Fingers wind the toy by this grip, on the left of its body. It sits for good on the end of a square wire shaft, 2 mm across flats with corners of 0.4 mm radius. The shaft ends 46.4 mm from the body's middle plane, and the flank it comes out of is at 26 mm.

The grip must pass 0.08 N·m to the shaft and must not work loose over many windings. It turns slowly backwards while the toy walks. The arm's round shoulder comes within 11 mm of the shaft's axis, so the grip has to turn inside that. It is handled and in full view, indoors, and has to look bright. Plan for 200,000 pieces a year.

A flat wing is the cheapest thing that two fingers can turn. At 21 × 11 mm it gives finger and thumb about 16 mm between them, so 80 N·mm needs 5 N from each. Its 10.5 mm reach turns at least 0.5 mm clear of the shoulder.

It is stamped from 1 mm DC01 and nickel-plated. A punched square hole can't hold a shaft that lies in the plane of the sheet, so two slits divide the middle into three bands, 2.8, 5.2 and 2.8 mm wide. The press forms them to alternate sides, each as a V over one corner of the wire. Together they bear on all four flats, and the torque passes by shape and not by friction alone.

The bands are formed 0.03 mm a side too tight, which keeps the wing from rattling. Friction alone isn't trusted to keep it from creeping off the end: once the wing is on, a punch pushes a lug 0.45 mm high up from the shaft's corner against each edge of the middle band. Ends with 4.5 mm corners are kind to the fingers.

The part in CadQuery (millimetres):

```python
"""Key wing. Three bands, formed to alternate sides, are a tight fit on the square arbor.

z runs along the arbor's axis; the origin is at the wing's centre, 40.9 from the body's middle plane.
"""

import math
import cadquery as cq

ARBOR = 2
WING_L, WING_W, WING_R, WING_T = 21, 11, 4.5, 1
WING_BAND, WING_SLIT = 5.2, 0.1  # the middle band, and where the outer ones are lanced from it
WING_PRESS = 0.03
ARBOR_R = 0.4  # the corners of the drawn wire
WING_RIM = (WING_W - WING_BAND) / 2 - WING_SLIT
WING_GRIP = 3.4  # half the length of the slits


def wing_side(reach):
    """What lies below the upper face of a band that rises over the arbor's corner; with negative reach, below its lower face."""
    face, rise = math.copysign(WING_T / 2, reach), (ARBOR - 2 * WING_PRESS + 2 * WING_T * (reach > 0)) / math.sqrt(2)
    points = [(-abs(reach), -5), (abs(reach), -5), (abs(reach), face), (rise - face, face), (0, rise), (face - rise, face), (-abs(reach), face)]
    return (
        cq.Sketch()
        .polygon(points + points[:1])
        .vertices(cq.selectors.BoxSelector((-3, face - 0.01, -1), (3, face + 0.01, 1)))
        .fillet(0.4 + WING_T * (reach < 0))
        .reset()
        .vertices(">Y")
        .fillet(ARBOR_R + WING_T * (reach > 0))
        .reset()
    )


wing = (
    cq.Workplane("XY")
    .box(WING_L, WING_T, WING_W)
    .edges("|Y")
    .fillet(WING_R)
    .cut(cq.Workplane("XY").box(2 * WING_GRIP, 2 * WING_T, 2 * WING_W))
)
for k in (-1, 0, 1):
    width = WING_RIM if k else WING_BAND
    below = cq.Workplane("XY").placeSketch(wing_side(-WING_GRIP)).extrude(width / 2, both=True)
    band = cq.Workplane("XY").placeSketch(wing_side(WING_GRIP)).extrude(width / 2, both=True).cut(below)
    wing = wing.union(
        band.rotate((0, 0, 0), (0, 0, 1), 180 * k).translate((0, 0, k * (WING_W - WING_RIM) / 2))
    )

result = wing
```
